Under four of a drone's motors hangs a tube with a spray head at its lower end. This part fixes the tube to the flat cover above. Datum: the cover's underside on the tube's axis, x outward along the arm.

- Cover: 2 mm thick, with M3 screw holes at (0, ±20.5) and (24, 0), and a 14 mm hole on the axis for the spray head's lead.
- Tube: 25 mm outside, 1 mm wall. A cross hole along y, 14 mm from its upper end, holds a sleeve for an M3 bolt.
- Tube and head weigh 0.23 kg, centred up to 140 mm below the cover. In transport the tube lies level, which gives 0.3 N m.
- Stay within 38 mm of the axis outward and 30 mm to each side.
- Crop chemicals run over it daily.
- Yearly need: 600.

The load is small, but the shape combines a flange, a deep socket and ribs, which would be slow to mill 600 times a year. A simple two-part mould gives it in one shot, in glass-filled nylon.

The flange is 3 mm thick and spreads to the three screws. A 30 mm barrel reaches 26 mm below the cover and holds 23 mm of the tube. The bore is 25.1 mm at the top, where it centres the tube, and opens by 0.6° a side so that the core draws out downward. The barrel's outside narrows downward by the same angle.

Two ribs run from the barrel toward the outer screw and pass on either side of its head. They thin from 2.3 to 1.7 mm, again for release.

The cross hole, 17 mm below the cover, is drilled afterwards in a jig. Moulding it would need sliding cores from the sides. The 14 mm hole for the lead continues the one in the cover.

The model, in build123d:

```python
"""Stalk bracket."""

import math
from build123d import *

CLEAR, CLOSE = {2: 2.4, 3: 3.4, 4: 4.5}, {3: 3.2, 4: 4.2}
STALK_D = 25
BRACKET_T, BRACKET_H, BRACKET_D, BRACKET_TOE, BRACKET_BOLT_Z = 3, 26, 30, 31, -17
BRACKET_SCREWS = [(0, -20.5), (0, 20.5), (24, 0)]
STALK_WAY_D = 14
BASE = (Align.CENTER, Align.CENTER, Align.MIN)
UP, DOWN = (0, 0, 1), (0, 0, -1)


def outline(corners, plane=Plane.XY):
    """A sketch through corners (u, v), or (u, v, radius) where they are round."""
    with BuildSketch(plane) as sketch:
        with BuildLine():
            Polyline([c[:2] for c in corners], close=True)
        make_face()
        for u, v, r in (c for c in corners if len(c) == 3):
            fillet(sketch.vertices().sort_by_distance((u, v, 0))[0], r)
    return sketch.sketch


def turned(corners, mode=Mode.ADD):
    """Revolves corners (radius, z) about Z."""
    revolve(outline(corners, Plane.XZ), Axis.Z, mode=mode)


def boss(at, along, d, length, mode=Mode.ADD):
    with Locations(Plane(at, z_dir=along)):
        Cylinder(d / 2, length, align=BASE, mode=mode)


def hole(at, along, d, depth):
    boss(at, along, d, depth, Mode.SUBTRACT)


drilled = True

draft = (BRACKET_H - BRACKET_T) * math.tan(math.radians(0.6))
bore = STALK_D / 2 + 0.05
with BuildPart() as bracket:
    extrude(outline([(-17, -12, 8), (-4, -27, 5), (6, -26, 5), (BRACKET_TOE + 1, -9, 4), (BRACKET_TOE + 1, 9, 4), (6, 26, 5), (-4, 27, 5), (-17, 12, 8)]),
            -BRACKET_T, dir=UP)
    turned([(0, -BRACKET_H), (BRACKET_D / 2, -BRACKET_H), (BRACKET_D / 2 + draft, -BRACKET_T), (0, -BRACKET_T)])
    for y in (-6.5, 6.5):
        loft([outline([(10, y - t), (toe, y - t), (toe, y + t), (10, y + t)], Plane.XY.offset(z))
              for z, toe, t in ((-BRACKET_T, BRACKET_TOE, 1.15), (1 - BRACKET_H, 14.5, 0.85))])
    turned([(0, -BRACKET_H), (bore + draft + 0.5, -BRACKET_H), (bore + draft, 0.5 - BRACKET_H), (bore, -BRACKET_T), (0, -BRACKET_T)], Mode.SUBTRACT)
    hole((0, 0, 0), DOWN, STALK_WAY_D, BRACKET_T)
    for x, y in BRACKET_SCREWS:
        hole((x, y, 0), DOWN, CLEAR[3], BRACKET_T)
    if drilled:
        hole((0, -BRACKET_D, BRACKET_BOLT_Z), (0, 1, 0), CLOSE[3], 2 * BRACKET_D)

result = bracket.part
```
